- Closes the open end of a frame profile on an electric scooter, so that shins and hands don't meet a sawn edge and slot nuts stay in.
- The profile is 40 x 40 mm with 2 mm corner radii. In the middle of its end is an M6 thread, 26 mm deep.
- Each side has a slot in its middle, 8.2 mm wide, between 16.5 and 19.2 mm from the centre, and 11 mm wide from there out to the face.
- It must not turn on the profile or stand out beyond its sides.
- No working load; knocks from kerbs and shoes, rain and grit.
- Nine per machine, 27,000 a year.

At 27,000 a year and with no load but knocks, this is a small moulding in glass-filled nylon. It covers the 40 mm square and is 6 mm thick. From the side with the gate to the opposite one it measures 39.8 mm, so the gate's mark has 0.1 mm of room inside the profile's outline.

One countersunk M6 in the middle uses the thread that is already there and leaves no head standing out. A single screw would let the cap turn, so a tab 7.6 mm wide reaches 6 mm into one slot, with 0.3 mm of play on each side. That play still allows a turn of 0.9°, which would put the corners 0.3 mm outside the profile, so the cap is held flush while its screw is tightened.

Eight cells are cored 3 mm deep from the mounting face. They leave a 3 mm skin and a solid boss under the screw, and sink marks stay smaller than on a solid block. The ribs between the cells are 2.7 mm thick, nearly as much as the skin, so faint marks can still show on the outer face. A 0.8 mm chamfer takes the sharpness off the outer edge. Everything draws in one direction, so the tool needs no slides.

CAD program (FreeCAD, mm):

```python
"""End cap."""

import math
import FreeCAD as App
import Part
from FreeCAD import Vector

DRAFT = 0.7
PIN_DRAFT = 0.55
WALL = 3
M6_HOLE = 6.6
M6_SINK = 13.5
GRID, HALF, EDGE = 40, 20, 2
KEY, TAB = 7.6, 6
GATED = GRID - 0.2  # from the side that carries the gate mark to the opposite one
CAP = 6
CHAMFER = 0.8


def tan(degrees):
    return math.tan(math.radians(degrees))


def rect(width, height, radius=0, at=(0, 0), z=0, inset=0):
    """A rectangular wire at height z, with its sides and round corners moved in by inset."""
    x, y = width / 2 - inset, height / 2 - inset
    if not radius:
        corners = [(-x, -y), (x, -y), (x, y), (-x, y), (-x, -y)]
        return Part.makePolygon([Vector(at[0] + a, at[1] + b, z) for a, b in corners])
    r = radius - inset
    arcs = []
    for i, (sx, sy) in enumerate([(1, 1), (-1, 1), (-1, -1), (1, -1)]):
        centre = Vector(at[0] + sx * (x - r), at[1] + sy * (y - r), z)
        angles = [math.radians(90 * i + a) for a in (0, 45, 90)]
        arcs.append(Part.Arc(*[centre + Vector(r * math.cos(a), r * math.sin(a), 0) for a in angles]))
    edges = []
    for arc, following in zip(arcs, arcs[1:] + arcs[:1]):
        edges.append(arc.toShape())
        edges.append(Part.LineSegment(arc.EndPoint, following.StartPoint).toShape())
    return Part.Wire(edges)


def pull(width, height, radius, at, start, end, draft):
    """Extrudes a rectangle from start to end along z; with draft it narrows toward the end."""
    inset = abs(end - start) * tan(draft)
    return Part.makeLoft([rect(width, height, radius, at, start),
                          rect(width, height, radius, at, end, inset)], True, True)


def countersink(top, depth, above=2):
    """A moulded M6 clearance hole with the countersink of ISO 10642."""
    head, neck = M6_SINK / 2, M6_HOLE / 2 + (depth - 3) * tan(PIN_DRAFT)
    seat = top - (head - neck)
    return [
        Part.makeCone(M6_HOLE / 2, neck, seat - (top - depth), Vector(0, 0, top - depth)),
        Part.makeCone(neck, head, head - neck, Vector(0, 0, seat)),
        Part.makeCylinder(head, above, Vector(0, 0, top)),
    ]


CELL_RIB, CELL_OUT, BOSS = 2.7, HALF - WALL, 7.3  # half the width of a screw's boss


def core_cells(depth, draft=DRAFT):
    """Cores a connector out from its mounting face: eight cells round the screw's boss."""
    middle, size, between = (BOSS + CELL_OUT) / 2, CELL_OUT - BOSS, 2 * (BOSS - CELL_RIB)
    return [
        pull(size if x else between, size if y else between, 0.8, (x * middle, y * middle), 0, depth, draft)
        for x, y in [(a, b) for a in (-1, 0, 1) for b in (-1, 0, 1) if a or b]
    ]


def slot_tab():
    """The tab that enters a slot of the profile and keeps the connector from turning."""
    y0, y1 = -HALF + 0.3, -CELL_OUT - 0.1
    return pull(KEY, y1 - y0, 0, (0, (y0 + y1) / 2), 0, -TAB, DRAFT)


# the drafted wall, then the chamfer round the top
shoulder = CAP - CHAMFER * math.cos(math.radians(DRAFT))
body = Part.makeLoft([
    rect(GRID, GATED, EDGE),
    rect(GRID, GATED, EDGE, z=shoulder, inset=shoulder * tan(DRAFT)),
    rect(GRID, GATED, EDGE, z=CAP, inset=CAP * tan(DRAFT) + CHAMFER),
], True, True)

for tool in core_cells(CAP - WALL) + countersink(CAP, CAP):
    body = body.cut(tool)

result = body.fuse(slot_tab()).removeSplitter()
Part.show(result)
```
